- Ring round the propeller of an underwater thruster, held from the motor's nose behind the propeller.
- Datum: the plane of the water's exit; distances run toward the motor.
- Propeller: 103 mm across, four blades, with its 28 mm hub at 13–41. It turns at 3,000 rpm both ways.
- Motor nose: a 28 mm spigot, 5 mm long, in front of a flat face at 48. The face is 46 mm across, and behind it the nose widens evenly to 56 mm at 73. Four M3 threads lie in that face on a 37 mm circle. Screws go in from the exit side before the propeller is fitted.
- Water enters past the 56 mm motor body.
- Some thrusters sit in a tunnel of 136 mm, where water must also pass outside the ring.
- Load: at most 100 N along the axis.
- Sea water, and knocks.
- 160 a year.

Nothing on the ring or its arms is undercut along the axis, so with a little draft a two-part mould without slides could make it. For 160 a year I save that tool and sinter it in PA12, which doesn't corrode, with the axis upright in the powder.

The throat is 106 mm, 1.5 mm clear of the blades all round. Toward the motor the bore flares by 3 mm in radius to a rounded lip, so water turns in smoothly. The outside is 120 mm and leaves 8 mm to the tunnel's wall.

A 46 mm hub, 5 mm thick, fits over the spigot and lies on the nose's face. Four arms, 4 mm thick, join it to the ring. They stand at 45° to the screws, so a key reaches every head. If the ring took the whole 100 N, each arm would carry 25 N and bear about 18 N/mm² at the hub.

The model, in FreeCAD:

```python
"""Duct."""

import math

import FreeCAD as App
import Part
from FreeCAD import Vector

DUCT_D = 120
DUCT_BORE = 106
DUCT_L = 60
NOSE_S, NOSE_FACE, NOSE_PILOT, NOSE_PCD = 43, 5, 28, 37
CLEAR = {3: 3.4, 4: 4.5, 5: 5.5, 6: 6.6, 8: 9, 10: 11}
Z = Vector(0, 0, 1)

bore, outer, hub = DUCT_BORE / 2, DUCT_D / 2, NOSE_PCD / 2 + 4.5

foot = Vector(bore + 3, 0, 0)
throat = Vector(bore, 0, 44)
lip_in = Vector(bore + 3, 0, DUCT_L - 1)
lip_out = Vector(bore + 6, 0, DUCT_L - 1.5)

# the flare leaves the bore tangentially
dx, dz = lip_in.x - throat.x, lip_in.z - throat.z
flare_r = (dx**2 + dz**2) / (2 * dx)
half = math.atan2(dx, dz)
flare_mid = throat + Vector(flare_r * (1 - math.cos(half)), 0, flare_r * math.sin(half))

edges = Part.makePolygon([foot, Vector(bore + 0.5, 0, 0), Vector(bore, 0, 12), throat]).Edges
edges.append(Part.Arc(throat, flare_mid, lip_in).toShape())
edges.append(Part.Arc(lip_in, Vector(bore + 4.6, 0, DUCT_L), lip_out).toShape())
edges.append(Part.Arc(lip_out, Vector(outer, 0, 38), foot).toShape())
duct = Part.Face(Part.Wire(edges)).revolve(Vector(0, 0, 0), Z, 360)

nose = Part.makeCylinder(hub, NOSE_FACE, Vector(0, 0, NOSE_S))

points = [
    (hub - 5, NOSE_S - 3),
    (bore + 2, NOSE_S - 2),
    (bore + 2, NOSE_S + 9),
    (hub + 3, NOSE_S + 7),
    (hub + 0.5, NOSE_S + NOSE_FACE),
    (hub - 5, NOSE_S + NOSE_FACE),
]
profile = Part.makePolygon([Vector(x, -2, z) for x, z in points + points[:1]])
arm = Part.Face(profile).extrude(Vector(0, 4, 0))
arms = [arm.rotated(Vector(0, 0, 0), Z, 45 + 90 * k) for k in range(4)]

duct = duct.multiFuse([nose] + arms).removeSplitter()

holes = [Part.makeCylinder(NOSE_PILOT / 2 + 0.15, DUCT_L + 20, Vector(0, 0, -10))]
for k in range(4):
    hole = Part.makeCylinder(CLEAR[3] / 2, DUCT_L + 20, Vector(NOSE_PCD / 2, 0, -10))
    holes.append(hole.rotated(Vector(0, 0, 0), Z, 90 * k))
duct = duct.cut(holes)

result = duct
Part.show(result)
```
